The upper deck of a torch lifter holds the lead screw's bearing and the guide rods. Datum: screw axis, Z = 0 at the deck's underside, +Y toward the lifter's back plate.

- Back plate: 80 wide, front face at Y 34, M5 screws at X ±16, Z 5.
- Bearing 608 (22 × 7), underside at Z 5. The screw, 14 mm, turns below it. Thrust up to 200 N either way.
- Motor stool on top, at Z 10: 40 × 60, M4 at Y ±24. It presses on the bearing's outer ring.
- Guide rods: 10 mm at X ±28, Y 0. They must be locked in place and stay parallel.
- Two rubber buffers hang below on M4 studs at (24, −14) and (−24, 14).
- A cover's inner face stands at Y −44.8.
- Dust; 200 a year.

The bearing decides the thickness. Its underside lies at Z 5, so a 10 mm plate gives a seat 5 deep and leaves 5 mm of floor under it. The ring stands 2 mm proud for the stool to clamp. The seat is bored 0.02 mm under size for a press fit. A 19 mm hole goes on through the floor, so that the ring rests on its rim while the inner ring and the 14 mm screw turn free.

Rod holes are reamed to 10 mm. From each side an M4 thread runs in to the rod, through 7 mm of metal, for a set screw that locks it. The plate is 80 wide like the back plate and 64 deep, from Y 34 to −30, well short of the cover.

Two M5 threads, 14 deep, in the back edge hold it. It is 6061-T6, milled in two set-ups with the seat bored to size; the edge threads follow in a jig, then anodising. The seat and the rod holes are plugged for the bath: a film 0.015 mm thick grows by half its thickness into the hole from each side and so closes it by about 0.015, which would raise the bearing's press from 0.02 to 0.035 and could keep the rods out.

The part in build123d (millimetres):

```python
"""Lifter top plate."""

from collections import namedtuple
from build123d import *

UP = (0, 0, 1)
DOWN = (0, 0, -1)
FRONT = (0, -1, 0)
SIDES = (-1, 1)
STANDING = (Align.CENTER, Align.CENTER, Align.MIN)
PITCH = {2: 0.4, 3: 0.5, 4: 0.7, 5: 0.8, 6: 1, 8: 1.25, 10: 1.5}
PRESS = 0.02  # how far a seat is reamed or bored under the pin or ring that is pressed into it
POINT = 0.3  # length of a drill's point, in diameters
ROD_D = 10
LIFTER_W = 80
LIFTER_REACH = 34
DECK_L = 64
DECK_T = 10
DECK_SCREW = 16
LIFTER_ROD_X = 28
DECK_BUFFERS = [(s * 24, -s * 14) for s in SIDES]
Z_BEARING_D = 22
Z_BEARING_SUNK = 5
Z_BEARING_RELIEF = 19
STOOL_SCREW = 24
Drilling = namedtuple("Drilling", "at along d depth tap pitch thread ream counterbore sink", defaults=(0, 0, 0, False, None, 0))


def tapped(m, at, along, thread, pitch=None):
    pitch = pitch or PITCH[m]
    return Drilling(at, along, round(m - pitch + 0.01, 1), thread + 2 * pitch, m, pitch, thread)


def tapped_through(m, at, along, wall, pitch=None):
    return tapped(m, at, along, wall + 2 * PITCH[m], pitch)


def reamed(d, at, along, depth):
    return Drilling(at, along, d, depth + 1, ream=True)


DECK_EDGE_HOLES = ([tapped(5, (s * DECK_SCREW, LIFTER_REACH, DECK_T / 2), FRONT, 14) for s in SIDES]
                   + [tapped(4, (s * LIFTER_W / 2, 0, DECK_T / 2), (-s, 0, 0), 9) for s in SIDES])
DECK_ROD_HOLES = [reamed(ROD_D, (s * LIFTER_ROD_X, 0, 0), UP, DECK_T) for s in SIDES]
UPPER_DECK_HOLES = DECK_ROD_HOLES + [tapped_through(4, (x, y, DECK_T), DOWN, DECK_T) for x, y in DECK_BUFFERS + [(0, s * STOOL_SCREW) for s in SIDES]]


def mouth(hole):
    """The plane of a hole's mouth, its Z pointing out of the work."""
    return Plane(hole.at, z_dir=-Vector(hole.along))


def drill(holes):
    """Cuts the holes into the part that is being built, like ones as one pattern."""
    patterns = {}
    for hole in holes:
        patterns.setdefault(hole._replace(at=None, along=None), []).append(mouth(hole))
    for hole, planes in patterns.items():
        with Locations(*planes):
            if hole.counterbore:
                CounterBoreHole(hole.d / 2, hole.counterbore[0] / 2, hole.counterbore[1], hole.depth)
            elif hole.sink:
                CounterSinkHole(hole.d / 2, hole.sink / 2, hole.depth, 90)
            else:
                Hole(hole.d / 2, hole.depth)
            if hole.tap:
                Hole(hole.tap / 2, hole.thread)
            with Locations((0, 0, -hole.depth - POINT * hole.d)):
                Cone(0, hole.d / 2, POINT * hole.d, align=STANDING, mode=Mode.SUBTRACT)


def outline(corners, radius=0, plane=Plane.XY):
    """A closed sketch through the corners, rounded if a radius is given."""
    with BuildSketch(plane) as sketch:
        with BuildLine():
            area = sum(a[0] * b[1] - a[1] * b[0] for a, b in zip(corners, [*corners[1:], corners[0]]))
            Polyline(*(corners if area > 0 else corners[::-1]), close=True)
        make_face()
        if radius:
            fillet(sketch.vertices(), radius)
    return sketch.sketch


def oblong(u0, u1, v0, v1, radius=0, plane=Plane.XY):
    return outline([(u0, v0), (u1, v0), (u1, v1), (u0, v1)], radius, plane)


def deck_outline():
    return oblong(-LIFTER_W / 2, LIFTER_W / 2, LIFTER_REACH - DECK_L, LIFTER_REACH, 2)


with BuildPart() as plate:
    extrude(deck_outline(), DECK_T)
    with Locations((0, 0, DECK_T)):
        CounterBoreHole(Z_BEARING_RELIEF / 2, (Z_BEARING_D - PRESS) / 2, Z_BEARING_SUNK)
    drill(UPPER_DECK_HOLES + DECK_EDGE_HOLES)

result = plate.part
```
